Closing a servo from below, this part meets a metal sleeve of 20.2 x 40.3 mm, 17.8 x 37.9 mm inside, and must locate itself in it. Measured down from that joint, a 15.6 x 34.4 mm circuit board has its underside at 3.2 mm. It is soldered to the motor in its -y half, and its corners are cut back to a radius of 4.0 mm round each screw. A 2.0 mm foam pad under the board is to be squeezed to 1.5 mm. Four 2 mm screws at (±7.75, ±17.75) from the centre have heads 3.8 mm wide and 1.66 mm high, which bear 4.1 mm down and mustn't stand out underneath. At the +y end a rubber grommet with a neck 6.8 mm wide and 3.7 mm high must be squeezed by 0.2 mm a side to grip the lead. Yearly need: 30,000. Dust must stay out.

A shallow tray with holes, ribs and a notch is a plain two-plate moulding, in PA6-GF30 so that the screw heads have something stiff to pull on.

The floor is 1.1 mm thick and lies 4.7 mm below the joint, which leaves the pad its 1.5 mm. The screws pass through corner columns in 2.3 mm holes. Their heads sit in corner notches 1.7 mm high, so a 1.66 mm head stays just inside the underside.

Four ribs rise 1 mm into the sleeve, two at the sides and two at one end, each 0.1 mm clear of its wall. The side ribs stand near the grommet; at the other end only the screws hold the cover sideways, within 0.35 mm: 0.15 in its own holes and 0.2 in the sleeve's 2.4 mm channels. The 1.2 mm walls still overlap by 0.85 mm there, so the joint stays shut. But the cover must locate itself, and sideways at that end it doesn't. The sleeve's motor seat leaves no side wall for a rib there, only an opening 11 mm wide toward the end wall. So the two end ribs must move out until their outer faces lie at x = ±5.4, 0.1 mm clear of the opening's sides, and run in along them to y = -15.6, with their inner corners cut off to clear the 17 mm motor. Two small ledges stand 0.2 mm under the board's free end and catch it if it is pushed down. The grommet's notch is 6.4 mm wide and 3.3 mm deep, which gives the squeeze once the sleeve closes it.

The model, in FreeCAD:

```python
"""Bottom cover. z runs up from its underside; the joint with the sleeve lies at Z_SLEEVE."""

import math
import FreeCAD as App
import Part
from FreeCAD import Vector

CASE_W = 20.2
CASE_L = 40.3
CASE_R = 0.8
WALL = 1.2
DRAFT = 1
Z_SLEEVE = 5.8
Z_DECK = 20.4
INNER_W, INNER_L = CASE_W - 2 * WALL, CASE_L - 2 * WALL
LIP_T, LIP_H, LIP_PLAY = 0.85, 1.0, 0.05  # the lips that locate the case parts on each other
END_LIP_L = 8.0
SCREW_X, SCREW_Y = 7.75, 17.75
SCREW_HOLE = 2.3
SCREW_PLACES = [(sx * SCREW_X, sy * SCREW_Y) for sx in (-1, 1) for sy in (-1, 1)]
LEAD_IN = 0.3
MOTOR_L = 17.0
FLOOR_T = 1.1
FOOT_R = 1.6
NOTCH_R, NOTCH_H = 2.2, 1.7
BOARD_T = 0.8
Z_BOARD = Z_DECK - MOTOR_L - BOARD_T
COLUMN_R, COLUMN_FOOT_R, SIDE_RIB_Y = 2.6, 3.1, 14.85
Z_LEDGE, LEDGE_Y, LEDGE_L = Z_BOARD - 0.2, 12.9, 1.9  # under the board's free end
GROMMET_NECK = 6.4
Z_GROMMET = 2.5
UP = Vector(0, 0, 1)


def slope(degrees):
    return math.tan(math.radians(degrees))


def line(a, b):
    return Part.LineSegment(a, b).toShape()


def arc(center, radius, start):
    """A quarter circle, counter-clockwise from the start angle."""
    points = [center + Vector(radius * math.cos(math.radians(a)), radius * math.sin(math.radians(a)), 0)
              for a in (start, start + 45, start + 90)]
    return Part.Arc(*points).toShape()


def rounded_rectangle(width, length, radius, z):
    x, y = width / 2, length / 2
    i, j = x - radius, y - radius
    return Part.Wire([
        line(Vector(x, -j, z), Vector(x, j, z)),
        arc(Vector(i, j, z), radius, 0),
        line(Vector(i, y, z), Vector(-i, y, z)),
        arc(Vector(-i, j, z), radius, 90),
        line(Vector(-x, j, z), Vector(-x, -j, z)),
        arc(Vector(-i, -j, z), radius, 180),
        line(Vector(-i, -y, z), Vector(i, -y, z)),
        arc(Vector(i, -j, z), radius, 270),
    ])


def corners(radius, z, height):
    """The case's four corners, out from a circle of this radius round each screw."""
    block = Part.Face(rounded_rectangle(4 * radius, 4 * radius, radius, z)).extrude(UP * height)
    return [block.translated(Vector(x + math.copysign(radius, x), y + math.copysign(radius, y), 0)) for x, y in SCREW_PLACES]


def cavity_outline(grow, z):
    """The cavity between the screw columns, with its walls moved out by grow."""
    x, y = (INNER_W - 0.1) / 2 + grow, (INNER_L - 0.1) / 2 + grow
    r = COLUMN_R - grow
    column_x, column_y = SCREW_X - r, SCREW_Y - r
    middle = r * math.sqrt(0.5)
    column = [(x, column_y), (SCREW_X, column_y), (SCREW_X - middle, SCREW_Y - middle), (column_x, SCREW_Y), (column_x, y)]
    edges = []
    last = Vector(x, -column_y, z)
    for sx, sy in [(1, 1), (-1, 1), (-1, -1), (1, -1)]:
        points = [Vector(sx * px, sy * py, z) for px, py in column]
        if sx != sy:
            points.reverse()
        a, b, c, d, e = points
        edges += [line(last, a), line(a, b), Part.Arc(b, c, d).toShape(), line(d, e)]
        last = e
    return Part.Wire(edges)


def locating_rib():
    """A rib on a wall that lies at x = 0; its head stands up into the sleeve."""
    inner, outer, head = -2 * LIP_PLAY - LIP_T, -2 * LIP_PLAY, Z_SLEEVE + LIP_H
    points = [(inner - 0.1, FLOOR_T), (0.2, FLOOR_T), (0.2, Z_SLEEVE), (outer, Z_SLEEVE), (outer, head - LEAD_IN), (outer - LEAD_IN, head),
              (inner + LEAD_IN / 2, head), (inner, head - LEAD_IN)]
    profile = Part.makePolygon([Vector(x, -LIP_T / 2, z) for x, z in points + points[:1]])
    return Part.Face(profile).extrude(Vector(0, LIP_T, 0))


def centred_box(width, length, height, x=0, y=0, z=0):
    return Part.makeBox(width, length, height, Vector(x - width / 2, y - length / 2, z))


rib = locating_rib()
inset = 2 * (Z_SLEEVE - NOTCH_H) * slope(DRAFT)
cover = Part.makeLoft([
    rounded_rectangle(CASE_W - inset, CASE_L - inset, CASE_R - inset / 2, NOTCH_H),
    rounded_rectangle(CASE_W, CASE_L, CASE_R, Z_SLEEVE),
], True, True)

# the rounded underside, notched for the screw heads
foot = centred_box(CASE_W - inset, CASE_L - inset, NOTCH_H)
foot = foot.makeFillet(FOOT_R, [e for e in foot.Edges if e.CenterOfMass.z < 0.01])
foot = foot.cut(corners(NOTCH_R, 0, NOTCH_H))
cover = cover.fuse(foot).removeSplitter()

cavity = Part.makeLoft([
    cavity_outline(0, Z_LEDGE),
    cavity_outline((Z_SLEEVE - Z_LEDGE) * slope(DRAFT * 0.6), Z_SLEEVE),
], True, True)
cover = cover.cut(cavity)

# under the board
well = centred_box(INNER_W - 0.1, INNER_L - 0.1, Z_LEDGE - FLOOR_T, z=FLOOR_T)
well = well.cut(corners(COLUMN_FOOT_R, FLOOR_T, Z_LEDGE - FLOOR_T))
well = well.makeFillet(FOOT_R - WALL, [e for e in well.Edges if e.CenterOfMass.z < FLOOR_T + 0.01])
cover = cover.cut(well)

rib_places = [(INNER_W / 2, SIDE_RIB_Y, 0), (-INNER_W / 2, SIDE_RIB_Y, 180)]
rib_places += [(side * END_LIP_L / 2, -INNER_L / 2, -90) for side in (-1, 1)]
added = [rib.rotated(Vector(0, 0, 0), UP, angle).translated(Vector(x, y, 0)) for x, y, angle in rib_places]
added += [centred_box(LEDGE_L, LIP_T, Z_LEDGE - FLOOR_T, side * (INNER_W - LEDGE_L) / 2, LEDGE_Y, FLOOR_T) for side in (-1, 1)]
cover = cover.multiFuse(added).removeSplitter()

cover = cover.cut(centred_box(GROMMET_NECK, 2 * WALL + 1, Z_SLEEVE, 0, CASE_L / 2, Z_GROMMET))
cover = cover.cut([Part.makeCylinder(SCREW_HOLE / 2, Z_SLEEVE, Vector(x, y, NOTCH_H)) for x, y in SCREW_PLACES])

result = cover.removeSplitter()
Part.show(result)
```
